Design the last link of a robot finger: it turns on the end joint and holds a camera that watches a soft gel from behind. Origin on the joint axis, z toward the tip, −y toward the palm.

The joint's tongue has a nose of 5.4 mm radius and is 10 mm wide over its bearings. Its back reaches 9.5 mm from the axis, up to z 4. A guard over the flat cable rises to 6.8 mm from the axis on the palm side and round the nose, and past it the cable rolls in a loop of 1.6 mm radius. The link below has a lip at its back, up to z 1 at y 10.2, which goes under this link's rim as the joint turns back. Through the tongue runs the shaft. On one side it ends in a key with two flats 5.2 mm apart, reaching x −6.96; on the other it ends at x 5.06. Both ends have M2 threads. The link must sit on that key without play, since the angle is read on the shaft. It turns from −20 to 90°.

The camera (3.9 mm across, 4 long) looks toward the palm through the middle of a lamp board (11.8 × 0.8). In front of that board come 0.8 mm of air, a diffuser (13 × 0.5, with a 5 mm hole for the camera) and a window (13 × 1). The camera's tail and a flat cable 4 mm wide, with 5 mm to spare, go in behind.

The tip presses with 10 N and may be knocked with 25 N. The next finger is 21 mm away. 2,000 a year, indoors.

Fork, back and nail are one piece, milled from 7075. The key's slot has to be gauged to about a hundredth, which a plastic tip wouldn't hold, and at 2,000 a year a die wouldn't pay.

The cheeks stand 10.2 mm apart. One has a slot 5.18 mm wide, pressed on the key 0.02 mm tight, and the other a flared lead-in. An M2 screw through each cheek keeps the fork on, under a recess for a cap. With the nail's end 29.1 mm from the joint, a knock there is 25 × 29.1 = 730 N mm at the key.

The palm side is cut away to y 1.5 from z 10.8 on, which makes a flat seat for the gel. The optics go in there in stepped bores, widest first: 13.2, 12, 9.6 and 4 mm. The camera's floor at y 6.8 leaves about 1.4 mm of back behind its middle, and 0.9 mm at its upper edge, where the back slopes down. A way 7 mm wide leads the cable up from the fork. The tip is 18.3 mm wide and ends at z 29.1, in a thin nail.

The model, in build123d:

```python
"""Fingertip."""

import functools
import math
from build123d import *

FAR = 60
FLEX_RANGE = (-20, 90)
M2_FREE = 2.2
M2_HEAD = 4.5
KEY_W = 5.2
KEY_PRESS = 0.02  # the fork's slot is so much narrower than the key; shafts are gauged and paired with their forks for 0.01 to 0.03
BOARD_T = 0.8
FORK_GAP = 10.2
FORK_R = 5
FORK_BACK, FORK_CORNER, FORK_SLOPE = 9.6, 2, 38
BEVEL_X = 7.6
BEVEL_SLOPE = 12
LIP_FOOT = 0.6
LIP_TOP = 0.95
LIP_PLAY = 0.15
ROOM_Y, ROOM_ROOF, THUMB_ROOM_W = 5.1, 4.2, (19, 11.8)  # the room for the lip of the link below; under the thumb's rounder back it draws in toward its roof
KEY_X, KEY_R, KEY_FLOOR, FLARE = 7, 0.8, 4.65, 0.5  # the slot that takes the shaft's key, and the other cheek's lead-in
CAP_D = 6
CAP_PLAY = 0.1
HALF_W = 9.1
BACK_Y = 11.1
BACK_R = 6.9
CORE_X = 8.4
TIP_THROAT = [(-12, 11.2), (-FORK_R, 7.6, 2.1)]
THUMB_BACK_R = 8.4
TIP_ROWS = [  # height, half width, palm side, back, widest line, fullness of the back
    (-6, 8.3, -8.9, 11, 1, 3.4), (-2, 9, -9.2, 11.2, 1, 3.4), (2, 9.15, -9.4, 11.2, 0.8, 3.3), (6, 9.1, -9.6, 10.9, 0.5, 3),
    (10, 9.1, -9.7, 10.1, 0.5, 2.7), (14, 9, -9.6, 9.2, 0.5, 2.5), (18, 8.8, -9.1, 8.3, 0.5, 2.4), (21.5, 8.3, -7.6, 7.5, 0.9, 2.3),
    (24, 7.6, -5.2, 6.9, 2, 2.3), (25.8, 6.7, -1.7, 6.4, 3.1, 2.3), (27, 5.7, 1.8, 6.1, 4.1, 2.3), (28.3, 4, 3.5, 5.7, 4.6, 2.2), (29.1, 1.4, 4.4, 5.3, 4.85, 2),
]
TIP_FULL = 2.15  # of the palm side
GEL_FOOT, GEL_Y, GEL_CORNER = 10.8, 1.5, 3
NAIL_ROWS = [  # the thumb's tip, whose nail flares out behind the gel
    (-6, 8.3, -8.4, 11, 1, 2.6), (-2, 9, -8.4, 11.2, 1, 2.6), (2, 9.15, -8.4, 11.2, 0.8, 2.6), (6, 9.1, -8.4, 11.05, 0.8, 2.5), (11, 9.05, -8.3, 10.8, 1.2, 2.3), (16, 8.95, -7.4, 10.2, 2.4, 2.15),
    (21, 8.7, -5, 9.5, 3.1, 2.1), (25, 8.1, -1.5, 8.8, 3.5, 2.1), (28, 7, 1.5, 8.3, 4.6, 2.1), (30.5, 5.2, 4, 7.9, 5.8, 2.1), (31.9, 3.2, 5.5, 7.65, 6.6, 2.1), (32.5, 1.3, 6.4, 7.5, 6.9, 2),
]
THUMB_SEAT, NAIL_FACE = 3.3, [(25.5, 5), (8.5, 35.3)]  # where the thumb's gel lies; the height and radius at which that face bends back, and y and z of its end
TIP_ROOF, TIP_STEP, TIP_STEP_Y = 7.3, 5.8, 8
EYE_Z = 18.5
THUMB_EYE_Z = 17.8
PANE_D = 13
PANE_T = 1
DIFFUSER_T = 0.5
LAMP_ROOM = 0.8
LAMP_D = 11.8
CAMERA_D = 3.9
EYE_FLOOR = 6.8
TAIL_ROOM_D = 9.6
TAIL_FLOOR = 5.8
TIP_WAY = (7, 1.9, 6.1)
TIP_WAY_SHORT = 2.2
TIP_LOOP_Y = -0.5
TIP_LOOP_ROOF = 10.2


def turn(angle):
    return math.cos(math.radians(angle)), math.sin(math.radians(angle))


def outline(points, plane=Plane.XY):
    """A polygon; a third number rounds that corner."""
    with BuildSketch() as sketch:
        Polygon(*[p[:2] for p in points], align=None)
        for u, v, radius in (p for p in points if len(p) > 2):
            fillet(sketch.vertices().sort_by_distance((u, v, 0))[0], radius)
    return plane * sketch.sketch


def tangent(point, radius, sense):
    """Where a line from the point touches a circle about the origin, anticlockwise (1) or clockwise (-1) from it."""
    angle = math.atan2(point[1], point[0]) + sense * math.acos(radius / math.hypot(*point[:2]))
    return radius * math.cos(angle), radius * math.sin(angle)


def oval(z, x0, x1, y0, y1, mid, front, back, angle):
    """A point of a section that is widest at mid; front and back say how full it is (2 is an ellipse)."""
    c, s = turn(angle)
    full, depth = (back, y1 - mid) if s > 0 else (front, mid - y0)
    r = (abs(c) ** full + abs(s) ** full) ** (-1 / full)
    return Vector((x0 + x1) / 2 + (x1 - x0) / 2 * r * c, mid + depth * r * s, z)


def ring(points):
    return Wire([Edge.make_spline(points, periodic=True, parameters=list(range(len(points) + 1)))])


def mirrored(right):
    return [*right, *[(-p[0], *p[1:]) for p in reversed(right) if p[0]]]


def way_section(width, front, back, radius, plane):
    return outline([(x * width / 2, y, radius) for x, y in ((-1, front), (1, front), (1, back), (-1, back))], plane)


def fork_side(throat, top, slope=FORK_SLOPE):
    """A forked link from the side: round cheeks, the throat toward the palm, a slope up to the back."""
    (c, s), back = turn(slope - 90), top[0][0]
    with BuildSketch() as sketch:
        add(outline([*throat, tangent(throat[-1], FORK_R, 1), (FORK_R * c, FORK_R * s), (back, (FORK_R - back * c) / s), *top]))
        Circle(FORK_R)
    return Plane.YZ * sketch.sketch


def bevel_line(throat):
    return fork_side(throat, [(16, FAR), (throat[0][0], FAR)], BEVEL_SLOPE)


def bevelled(section, x, width):
    """A section in the side plane, drawn out both ways and bevelled from x on."""
    with BuildPart() as body:
        loft([Pos(at, 0, 0) * offset(section, -inset, mode=Mode.PRIVATE) for at, inset in ((-x - width, width), (-x, 0), (x, 0), (x + width, width))], ruled=True)
    return body.part


def fork_section(back, plane):
    half = FORK_GAP / 2
    return outline([(-half, -FAR), (half, -FAR), (half, back, FORK_CORNER), (-half, back, FORK_CORNER)], plane)


def key_slot(shaft=Location(), reach=FORK_R):
    """In one cheek the slot that is pressed on the shaft's key, and on the other a lead-in."""
    gap, half = FORK_GAP / 2, (KEY_W - KEY_PRESS) / 2
    with BuildPart() as cuts:
        extrude(outline([(0, half), (-KEY_X, half, KEY_R), (-KEY_X, -half, KEY_R), (0, -half)], level(KEY_FLOOR)), amount=KEY_FLOOR + reach + 1, dir=(0, 0, -1))
        extrude(outline([(0, FLARE - reach), (gap, FLARE - reach), (gap + 2 * FLARE, -FLARE - reach), (0, -FLARE - reach)], Plane.XZ), amount=reach, both=True)
    return shaft * cuts.part


def sides(x, y, z):
    """The two outer faces of a cheek or wall, for screws along the joint's axis."""
    return [Location(Plane((s * x, y, z), x_dir=(0, 0, 1), z_dir=(s, 0, 0))) for s in (1, -1)]


@functools.cache
def sunk_hole(free, head, depth, above):
    """A countersunk hole under z = 0, cleared above it."""
    with BuildPart() as hole:
        revolve(outline([(0, -depth), (free / 2, -depth), (free / 2, (free - head) / 2), (head / 2, 0), (head / 2, above), (0, above)], Plane.XZ), Axis.Z)
    return hole.part


def shaft_screw_holes(shaft=Location()):
    return [shaft * at * sunk_hole(M2_FREE, M2_HEAD, CORE_X - FORK_GAP / 2, 0.01) for at in sides(CORE_X, 0, 0)]


def level(z, drive=Location()):
    return Plane(drive * Pos(0, 0, z))


def across(x, z, y):
    """A plane at depth y whose normal points to the back of the hand."""
    return Plane((x, y, z), x_dir=(1, 0, 0), z_dir=(0, 1, 0))


def back_section(radius, inset, z):
    return outline(mirrored([(HALF_W - inset, 0), (HALF_W - inset, BACK_Y - inset, radius - inset)]), level(z))


def lip_band(thumb, play):
    """The set-in band at the back of the link below, at its upper end, where its lip is."""
    with BuildPart() as lip:
        loft([back_section(THUMB_BACK_R if thumb else BACK_R, inset - play, z) for inset, z in ((LIP_FOOT, -7), (LIP_FOOT, -2), (LIP_TOP, 1), (LIP_TOP + 0.5, 3))], ruled=True)
    return lip.part


def lip_room(thumb):
    """Under the back rim of a fork: where the lip lies when the joint is stretched back."""
    with BuildPart() as room:
        add(Rot(-FLEX_RANGE[0], 0, 0) * lip_band(thumb, LIP_PLAY))
        extrude(outline([(ROOM_Y, -3), (14, -3), (14, ROOM_ROOF), (ROOM_Y, ROOM_ROOF)], Plane.YZ), amount=FAR, both=True, mode=Mode.INTERSECT)
        if thumb:
            loft([way_section(width, ROOM_Y, 14, KEY_R, level(z)) for width, z in zip(THUMB_ROOM_W, (-3, ROOM_ROOF))], mode=Mode.INTERSECT)
    return room.part


EYE = {False: Pos(0, 0, EYE_Z), True: Pos(0, THUMB_SEAT - GEL_Y, THUMB_EYE_Z)}  # the optics in a finger's tip and in the thumb's


def tip_form(rows):
    return Solid.make_loft([ring([oval(z, -half, half, y0, y1, mid, TIP_FULL, back, 90 + 15 * k) for k in range(24)]) for z, half, y0, y1, mid, back in rows])


def gel_side(thumb, play):
    """All that lies before the gel's seat, from the side."""
    seat, (bend, end) = THUMB_SEAT if thumb else GEL_Y, NAIL_FACE
    face = [(seat, *bend), end, (end[0], FAR)] if thumb else [(seat, FAR)]
    return outline([(-FAR, GEL_FOOT + play), (seat - play, GEL_FOOT + play, GEL_CORNER - play), *[(y - play, *rest) for y, *rest in face], (-FAR, FAR)], Plane.YZ)


LAMP_Y = GEL_Y + PANE_T + DIFFUSER_T + LAMP_ROOM
EYE_SEATS = {"window": (PANE_D + 0.2, GEL_Y + PANE_T + DIFFUSER_T), "lamp board": (LAMP_D + 0.2, LAMP_Y + BOARD_T), "camera's tail": (TAIL_ROOM_D, TAIL_FLOOR), "camera": (CAMERA_D + 0.1, EYE_FLOOR)}
thumb = False

_, set_back, eye = EYE[thumb].position
with BuildPart() as tip:
    add(tip_form(NAIL_ROWS if thumb else TIP_ROWS))
    extrude(fork_side(TIP_THROAT, [(12, FAR), (-12, FAR)]), amount=FAR, both=True, mode=Mode.INTERSECT)
    add(bevelled(bevel_line(TIP_THROAT), BEVEL_X, 2), mode=Mode.INTERSECT)
    extrude(gel_side(thumb, 0), amount=FAR, both=True, mode=Mode.SUBTRACT)
    add(lip_room(thumb), mode=Mode.SUBTRACT)
    for back, roof in ((FORK_BACK, TIP_STEP), (TIP_STEP_Y, TIP_ROOF)):
        extrude(fork_section(back, level(roof)), amount=FAR, dir=(0, 0, -1), mode=Mode.SUBTRACT)
    add(key_slot(), mode=Mode.SUBTRACT)
    for face in sides(CORE_X, 0, 0):
        with BuildSketch(face):
            Circle(CAP_D / 2 + CAP_PLAY)
        extrude(amount=2, mode=Mode.SUBTRACT)
    add(shaft_screw_holes(), mode=Mode.SUBTRACT)
    for d, floor in EYE_SEATS.values():
        with BuildSketch(across(0, eye, floor + set_back)):
            Circle(d / 2)
        extrude(amount=-FAR, mode=Mode.SUBTRACT)
    width, front, back = TIP_WAY
    for y, roof in ((TIP_LOOP_Y, TIP_LOOP_ROOF), (front + set_back, eye - TIP_WAY_SHORT)):
        extrude(way_section(width, y, back + set_back, 2.05, level(TIP_ROOF)), amount=roof - TIP_ROOF, dir=(0, 0, 1), mode=Mode.SUBTRACT)

result = tip.part
```
